Cover of an oil-filled spur gear case on a robot's elbow; it also carries the outer ends of two gear shafts.

- Datum: main wheel's axis (x, y = 0) and joint face (z = 0).
- Shaft bearings sit in round carriers that must slide out: 60 mm at (109, −77), 46 mm at (198, −19). Their flanges are 76 and 62 mm across, with mouths at z = 40; seats 16.75 and 13.75 mm deep. The carriers are eccentric, by 0.1 and 0.15 mm, to set the gears' play. A 3 mm pin stops each from turning; seen from its carrier's centre it stands 34 and 27 mm out, at 55° and 123° from x, in line with the pin of the like carrier in the case.
- Radial loads at peak: up to 17 and 7 kN.
- Wheels below: 220 mm across at the datum, up to z = 12; 182 mm across on the first-named shaft, up to z = 38.
- The main wheel's 80 mm hub rises to z = 68 and turns in an 80 × 100 × 10 lip seal. Cables enter through it.
- The iron case has a 21 mm rim, which can be drilled to suit. Its outline runs like a belt round four circles: of radius 138 mm at the datum, 116 at (109, −77), 88 at (233, −96) and 101 at (198, −19).
- Shafts must stay parallel within hundredths of a millimetre.
- Every kilogram here loads the shoulder. 1,500 a year.

This is a bearing housing as much as a lid, so it lies metal to metal on the case, with sealant; a soft gasket would let the bearings' preload drift. Two 8 mm dowels locate it. The joint face and bearing seats are cut in one set-up.

I cast it in A356 in sand, which saves weight at the elbow and forms the uneven outline without costly tooling. The roof is 8 mm thick and lies 63 mm above the joint. Bosses of 86 and 72 mm reach down from it to the carriers' mouths. Behind each seat a 2 mm recess lets a puller grip the bearing cup.

Ten M8 screws hold it. At about 28 kN each they resist 10 × 28 × 0.12 = 34 kN of sliding, against 24 kN if both loads pulled the same way. Their heads sit in notches in the side wall. Straight on the cover they would not keep that 28 kN: each head bears on a ring of 12.3 by 9 mm, so it would press with 28,000 / 56 = 500 MPa and sink into the A356, which bears less than 400. So each screw has a hardened washer, 16 mm across and 1.6 mm thick, which brings this down to 28,000 / 137 = 204 MPa. The screw holes lie 9.5 mm inside the outline, where the washers clear the notches' walls by 0.5 mm; at 11 mm they would foul them by 1 mm. The case's rim is drilled to match, and the 35 mm screws reach 13.4 mm into its iron. Over the hub the cover rises to a dome, 96 mm high, with the seal's seat inside and an opening for the cables. Two ports take oil plugs.

The model, in FreeCAD:

```python
"""Elbow cover. Here z runs from the floor of the gear case, so the joint face lies at z = 34; the outside looks toward +z.
Gear train 4 is the one under this cover."""

import math
import FreeCAD as App
import Part
from FreeCAD import Vector


def polar(r, angle, centre=(0, 0)):
    return centre[0] + r * math.cos(math.radians(angle)), centre[1] + r * math.sin(math.radians(angle))


def pos(x, y, z=0):
    return App.Placement(Vector(x, y, z), App.Rotation())


def up(z):
    return pos(0, 0, z)


HERE = App.Placement()
FLIP = App.Placement(Vector(0, 0, 0), App.Rotation(Vector(1, 0, 0), 180))
STOCK = 3
SLIDE = 0.01
LEAD_IN = 0.8
SHIM = 0.5
CLEARANCE = {8: 9}
PLUG_M = 16
PLUG_PITCH = 1.5
PLUG_COLLAR = 21
MOTOR_PINION, FIRST_WHEEL = (1.25, 17), (1.25, 118)  # module and count
FIRST_PINION, SECOND_WHEEL = (2, 17), (2, 89)
SECOND_PINION = (3, 17)
LAST_WHEEL = (3, 72)
TRAIN_WAYS = (-35, 33, -66)  # from each shaft to the next, toward the motor
CASE_JOINT = 34
CASE_ROOF = 74
CASE_TOP = 97
COVER_DOWEL, PULLER_ROOM = (8, 24), 2  # the pins that locate a cover, and the recess for a puller's hooks behind each small cup
BEARINGS = {30203: 13.25, 30205: 16.25}  # the width of each bearing
SHAFT_BEARINGS = {"Second": 30205, "First": 30203}
ECCENTRICS = {30205: (60, 0.1), 30203: (46, 0.15)}  # od and throw; its bore lies throw off centre
ECCENTRIC_FLANGE = 3
ECCENTRIC_RIM = 8
ECCENTRIC_ROOM = 0.5
INDEX_PIN = (3, 8)
REAR_SEAL = (100, 10)  # od and width
SHIMS = {30203: 34, 30205: 45}  # the bore of the shim behind each bearing
ROLL_DOME = 130
ROLL_SEAL_Z = 84


def belt(circles, inset=0):
    """The outline of a belt laid anticlockwise round circles (x, y, r); a negative r is a hollow corner."""
    circles = [(Vector(x, y, 0), r - inset) for x, y, r in circles]
    spans = []
    for (a, ra), (b, rb) in zip(circles, circles[1:] + circles[:1]):
        way = math.degrees(math.atan2((b - a).y, (b - a).x) - math.acos((ra - rb) / (b - a).Length))
        spans.append((a + Vector(*polar(ra, way), 0), b + Vector(*polar(rb, way), 0), way))
    edges = []
    for (centre, r), (_, start, before), (end, onward, after) in zip(circles, spans[-1:] + spans, spans):
        swept = (after - before) % 360 - 360 * (r < 0)
        middle = centre + Vector(*polar(r, before + swept / 2), 0)
        edges += [Part.Arc(start, middle, end).toShape(), Part.LineSegment(end, onward).toShape()]
    return Part.Wire(edges)


def turn(profile, at=HERE):
    """Revolves an (r, z) profile about the place's z."""
    points = [Vector(r, 0, z) for r, z in profile]
    face = Part.Face(Part.makePolygon(points + points[:1]))
    return face.revolve(Vector(0, 0, 0), Vector(0, 0, 1), 360).transformed(at.toMatrix())


def boss(d, z0, z1, at=HERE):
    """A cast boss, d across at z1, with draft toward z0."""
    return turn([(0, z0), (d / 2 + abs(z1 - z0) / 25, z0), (d / 2, z1), (0, z1)], at)


def seat(at, d, depth=0, above=10):
    """A round face or recess."""
    return turn([(0, -depth), (d / 2, -depth), (d / 2, above), (0, above)], at)


def bore(at, d, depth):
    """A fitting bore with a lead-in."""
    r = d / 2
    return turn([(0, -depth), (r, -depth), (r, -LEAD_IN), (r + 1.5 * LEAD_IN, LEAD_IN / 2), (0, LEAD_IN / 2)], at)


def hole(at, d, depth, pitch=0, point=140):
    """A hole with its drill's point; one with a pitch is tapped."""
    r, core = d / 2, (d - pitch) / 2
    wall = [(0, 0.5), (r, 0.5), (r, -depth)]
    if pitch:
        wall += [(core, -depth), (core, -depth - 2 * pitch)]
    return turn(wall + [(0, wall[-1][1] - core / math.tan(math.radians(point / 2)))], at)


def oil_port(at, depth, above=8):
    """Tapped right through a thin wall."""
    return [seat(at, PLUG_COLLAR + 2, above=above), hole(at, PLUG_M, depth, PLUG_PITCH)]


ROOF = up(CASE_ROOF) * FLIP


def train():
    """The centres of the second shaft, the first shaft and the motor, in the gear case."""
    stages = (LAST_WHEEL, SECOND_PINION), (SECOND_WHEEL, FIRST_PINION), (FIRST_WHEEL, MOTOR_PINION)
    centres = [(0, 0)]
    for ((module, wheel), (_, pinion)), way in zip(stages, TRAIN_WAYS):
        centres.append(polar(module * (wheel + pinion) / 2, way, centres[-1]))
    return centres[1:]


def eccentric_places():
    """The mouths of both eccentrics' seats, by bearing. At its middle hole an eccentric's throw lies along x, square to the line
    of the mesh that it sets, so that turning it closes or opens that mesh."""
    places = {}
    for number, centre, toward in zip(SHAFT_BEARINGS.values(), train(), TRAIN_WAYS):
        _, throw = ECCENTRICS[number]
        turned = App.Placement(Vector(0, 0, 0), App.Rotation(Vector(0, 0, 1), toward + 90))
        places[number] = pos(*centre) * turned * pos(-throw, 0) * ROOF
    return places


def index_point(number, angle=0):
    od, _ = ECCENTRICS[number]
    return polar((od + ECCENTRIC_RIM) / 2, angle)


def shaft_seats():
    """The seats of both eccentrics in the roof, each with room for the flange, a recess behind it and a hole for its pin."""
    cuts, sunk = [], ECCENTRIC_FLANGE + ECCENTRIC_ROOM
    for number, at in eccentric_places().items():
        od, _ = ECCENTRICS[number]
        depth = BEARINGS[number] + SHIM
        cuts += [seat(at, od + 2 * (ECCENTRIC_RIM + ECCENTRIC_ROOM), sunk, above=1),
                 bore(at * up(-sunk), od + SLIDE, depth - sunk),
                 seat(at * up(-depth), SHIMS[number], PULLER_ROOM, above=0.5),
                 hole(at * up(-sunk) * pos(*index_point(number)), INDEX_PIN[0], INDEX_PIN[1] - ECCENTRIC_FLANGE + 2)]
    return cuts


def cover_cuts(dowels):
    """A cover lies metal to metal on its case, with flange sealant; its dowel holes and seats are cut in one set-up.
    Its eccentrics slide in H7 seats, so that it lifts off them when they are turned or the shims are changed."""
    return shaft_seats() + [hole(pos(*point, CASE_JOINT) * FLIP, COVER_DOWEL[0], COVER_DOWEL[1] / 2 + 2) for point in dowels]


def bearing_bosses():
    bosses = []
    for number, centre in zip(SHAFT_BEARINGS.values(), train()):
        od, _ = ECCENTRICS[number]
        bosses.append(boss(od + 26, CASE_TOP, CASE_ROOF, pos(*centre)))
    return bosses


ROLL_OUTLINE = ((0, 0, 138), (*train()[0], 116), (*train()[2], 88), (*train()[1], 101))
ROLL_RIM = 21
ROLL_SPANS = [[(a + b) / 2 for a, b in zip(ROLL_OUTLINE[0], lobe)] for lobe in ROLL_OUTLINE[1::2]]  # circles that touch the straight sides
ROLL_HOLES, ROLL_NOTCHES = (tuple(polar(lobe[2] - inset, angle, lobe) for lobe, angles in zip(
    (*ROLL_OUTLINE, *ROLL_SPANS), ((80, 125, 170, 215), (270,), (285, 355), (68,), (244,), (74,))) for angle in angles) for inset in (9.5, 6))
ROLL_BOLT_M = 8  # under each head lies a hardened washer, 16 across and 1.6 thick, which clears its notch by 0.5
ROLL_BOLT_GRIP = 20  # the heads bear grip above the joint face
ROLL_DOWELS = [polar(lobe[2] - 11, angle, lobe) for lobe, angle in zip(ROLL_OUTLINE[1::2], (250, 42))]
ROLL_PORTS = [pos(*point, CASE_TOP) for point in ((140, -142), (135, 50))]


def roll_cover_body(levels):
    """Levels (z, inset, radius round the main wheel's axis): the walls stand steep round the pinion shafts, and draw in toward the dome elsewhere."""
    outlines = [belt(((0, 0, r + inset), *ROLL_OUTLINE[1:]), inset).translated(Vector(0, 0, z)) for z, inset, r in levels]
    return Part.makeLoft(outlines, True, True)


def roll_cover_skin():
    skin = roll_cover_body(((CASE_JOINT - STOCK, 0, 138), (61, 1, 137), (72, 1.4, 132), (78, 1.6, 118), (CASE_TOP - 5, 5, 115), (CASE_TOP, 14, 106)))
    skin = skin.fuse(turn([(0, 65), (126, 65), (118, ROLL_DOME - 26), (106, ROLL_DOME - 11), (80, ROLL_DOME - 3), (50, ROLL_DOME),
                           (0, ROLL_DOME)]))
    for port in ROLL_PORTS:
        skin = skin.fuse(boss(32, -5, STOCK, port))
    return skin


def roll_cover_room():
    room = roll_cover_body(((CASE_JOINT - 10, ROLL_RIM - 1, 118), (60, ROLL_RIM, 116), (69, ROLL_RIM + 0.5, 104), (CASE_TOP - 14, ROLL_RIM + 1, 103),
                            (CASE_TOP - 8, ROLL_RIM + 7, 97)))
    room = room.fuse(turn([(0, 57), (108, 57), (105, ROLL_DOME - 28), (96, ROLL_DOME - 18), (0, ROLL_DOME - 10)]))
    walls = [turn([(0, ROLL_SEAL_Z), (60, ROLL_SEAL_Z), (63, ROLL_DOME), (0, ROLL_DOME)])]
    walls += bearing_bosses()
    for point in ROLL_NOTCHES:  # the walls round the screws' notches
        walls.append(boss(32, CASE_TOP, CASE_JOINT + ROLL_BOLT_GRIP - 6, pos(*point)))
    for port in ROLL_PORTS:
        walls.append(boss(30, 0, -20, port))
    for wall in walls:
        room = room.cut(wall)
    return room.fuse(boss(86, ROLL_SEAL_Z - 5, ROLL_DOME + 5))


ROLL_COVER_CUTS = [
    Part.makeBox(480, 356, 10, Vector(92 - 480 / 2, -30 - 356 / 2, CASE_JOINT - 10)), *cover_cuts(ROLL_DOWELS),
    bore(up(ROLL_SEAL_Z) * FLIP, REAR_SEAL[0], REAR_SEAL[1] + 1),
    *[seat(pos(*point, CASE_JOINT + ROLL_BOLT_GRIP), 24, above=50) for point in ROLL_NOTCHES],
    *[hole(pos(*point, CASE_JOINT + ROLL_BOLT_GRIP), CLEARANCE[ROLL_BOLT_M], ROLL_BOLT_GRIP + 0.5) for point in ROLL_HOLES],
    *[cut for port in ROLL_PORTS for cut in oil_port(port, 24)],
]

piece = roll_cover_skin().cut(roll_cover_room())
for tool in ROLL_COVER_CUTS:
    piece = piece.cut(tool)

result = piece.removeSplitter()
Part.show(result)
```
